Please design the closure for the backbone tubes of a small amphibious robot. When power fails, the lowest tube comes to lie just above the water and may dip; water inside would cost buoyancy.

The tube is 25 mm outside and 24 mm inside. Take its end face as x = 0, with the tube on the positive side. There it butts against a 2 mm thick shoulder in the robot's end frame, which has a 22 mm hole on the tube's axis. The frame's outer face is therefore at x = −2, and nothing should stand proud of it. The closure goes into the tube before the frame is pushed on. Inside, the first 20 mm of tube are free. It carries no load beyond a few centimetres of water. We need six a year.

Six small round caps a year can be sintered in PA12 along with other nylon work, so they need no setup of their own. They are dyed black and otherwise used as printed.

The plug has two steps. A 23.6 mm spigot goes 5 mm into the 24 mm tube, and a 21.6 mm disc fills the 22 mm hole, flush with the frame's outer face. Both have 0.2 mm all round for adhesive, which makes the seal. The spigot is wider than the frame's hole, so once the frame is on, the plug can't come out even if the bond fails.

The plug is a cup with a 1.5 mm floor and wall. The open side faces into the tube, so no powder is trapped. A 0.5 mm chamfer leads the spigot in.

CAD program (build123d, mm):

```python
"""Tube plug. Seals a spine tube, whose end lies at x = 0, and fills the eye in the end member."""

from build123d import *

MEMBER_SHOULDER = 2
TUBE_D, TUBE_WALL = 25, 0.5  # drawn aluminium, anodised black
GLUE_GAP = 0.2
SPINE_EYE, TUBE_PLUG_L = 22, 5
WALL = 1.5
LEAD_IN = 0.5

bore_r = TUBE_D / 2 - TUBE_WALL - GLUE_GAP
with BuildPart() as part:
    with BuildSketch():
        Polygon((-MEMBER_SHOULDER, 0), (-MEMBER_SHOULDER, SPINE_EYE / 2 - GLUE_GAP), (0, SPINE_EYE / 2 - GLUE_GAP), (0, bore_r), (TUBE_PLUG_L - LEAD_IN, bore_r), (TUBE_PLUG_L, bore_r - LEAD_IN),
                (TUBE_PLUG_L, bore_r - WALL), (WALL, bore_r - WALL), (WALL - MEMBER_SHOULDER, bore_r - 2 * WALL), (WALL - MEMBER_SHOULDER, 0), align=None)
    revolve(axis=Axis.X)

result = part.part
```
